- Gives a 500 g floor robot its grip. Each of the two tyres carries about 1.4 N, on dusty tiles, laminate or wood.
- Hub: plastic rim 26 mm across and 6 mm wide. Round its middle runs a ridge 0.7 mm high, 2.6 mm wide at its foot, with six evenly spaced notches 3 mm wide.
- The hub's axis must run 16 mm above the floor.
- The wheel passes through a slot 7.6 mm wide.
- Torque up to 115 mN m. The tyre often slips on purpose when the robot is blocked, and must not mark the floor.
- Fitted by hand, without glue; a worn one can be pulled off.
- Now and then 50 N from a hand that leans on the robot.
- 100,000 a year.

With only 1.4 N on each tyre, grip has to come from the material. Natural rubber grips smooth floors well and stretches over the hub by hand. It is compression moulded from a weighed charge and peeled off the core, so the undercut inside needs no moving tool parts.

The outside is moulded 32 mm across, but the stretch on the hub brings it to about 32.5 mm. That puts the axis at about 16.2 mm, 0.2 mm too high; to run at 16 mm, the tyre must be moulded 31.5 mm across. The width of 6 mm leaves 1.6 mm of room in the slot.

The bore is 25.4 mm, so it is stretched by 2.4 % on the 26 mm rim. A groove takes the hub's ridge and keeps the tyre from walking off. Six lugs, 3 mm wide, bridge the groove and lie in the notches, which stops it from creeping round.

Twenty-four cross grooves, 0.5 mm deep, give dust somewhere to go. The rubber is still 2.1 mm thick between them and the ridge, or 1.85 mm if moulded 31.5 mm across. Grey rubber is used to lessen marks, but the colour alone doesn't prevent them: the compound must be filled with silica or chalk instead of carbon black, and its antioxidant must be a non-staining one. Whether it then leaves no marks is still to be tried, with a slipping tyre on light tiles, laminate and wood.

CAD program (CadQuery, mm):

```python
"""Tyre."""

import cadquery as cq

WHEEL_D = 32
WHEEL_W = 6
HUB_RIDGE = 0.7
HUB_RIDGE_W = 2
HUB_KEYS = 6
HUB_KEY_W = 3
TREADS, TYRE_BORE = 24, 25.4

r, half, seat = WHEEL_D / 2, WHEEL_W / 2, TYRE_BORE / 2
side = [(seat + HUB_RIDGE, HUB_RIDGE_W / 2 - 0.3), (seat, HUB_RIDGE_W / 2 + 0.3), (seat, half), (r - 0.7, half), (r, half - 0.7)]

keys = (
    cq.Workplane("XY")
    .polarArray(seat + 0.6, 180 / HUB_KEYS, 360, HUB_KEYS)
    .box(1.2, HUB_KEY_W, HUB_RIDGE_W + 1)
)
treads = (
    cq.Workplane("XY")
    .polarArray(r + 0.3, 180 / TREADS, 360, TREADS)
    .circle(0.8)
    .extrude(half, both=True)
)
tyre = (
    cq.Workplane("XZ")
    .polyline(side + [(x, -z) for x, z in side[::-1]])
    .close()
    .revolve(360, (0, 0, 0), (0, 1, 0))
    .union(keys)
    .cut(treads)
)

result = tyre
```
